A balancer rod ends in a spherical roller bearing, which hangs on a 45 mm pin across a slot in a cast arm. The slot is nominally 70 mm wide, but its walls stay as cast, so the width varies a little. The bearing's inner ring is 42 mm wide, with side faces 61 mm across, and has to stay in the middle of the slot. This part fills the gap on one side; two go into each robot, 2,400 a year. The rod's eye tilts slightly around the bearing, and its opening beside the ring is 86 mm across. Only small side forces act. The pin is pushed through last.

The gap on each side is nominally (70 − 42)/2 = 14 mm, but the cast walls decide the real one. A plain steel ring is the easiest thing to face to length at assembly, so I turn it from C45 tube, 15 mm long. A nominal slot needs only 13.5 mm, which leaves 0.5 mm free. But facing can only shorten a ring: one turned to 13.5 mm would leave 1 mm open on each side in a 71 mm slot. The 15 mm serve slots of up to 73 mm; each ring is faced at assembly to (slot − 42)/2 − 0.5 mm.

The bore is 45.1 mm, loose enough for the pin to slide through after the rings are in place. The outside is 56 mm. That bears on the inner ring's side face only, and leaves 15 mm all round to the tilting eye. The wall of about 5.5 mm is ample for side forces. Small chamfers on all edges help the pin in. Facing a 15 mm ring for a nominal slot takes 1.5 mm off one end, and its 0.8 mm chamfers with it, so they are cut again afterwards.

The model, in FreeCAD:

```python
"""Eye spacer."""

import FreeCAD as App
import Part
from FreeCAD import Vector

EYE_BEARING_BORE = 45
EYE_BEARING_WIDTH = 42
SLOT_W = 70
chamfer = 0.8

start = EYE_BEARING_WIDTH / 2
end = SLOT_W / 2 + 1  # with 1.5 of stock at a nominal slot; faced to suit the cast slot
d = 56
bore = EYE_BEARING_BORE + 0.1

part = Part.makeCylinder(d / 2, end - start, Vector(0, 0, start))
part = part.cut(Part.makeCylinder(bore / 2, end - start + 2, Vector(0, 0, start - 1)))
rims = [e for e in part.Edges if isinstance(e.Curve, Part.Circle)]

result = part.makeChamfer(chamfer, rims)
Part.show(result)
```
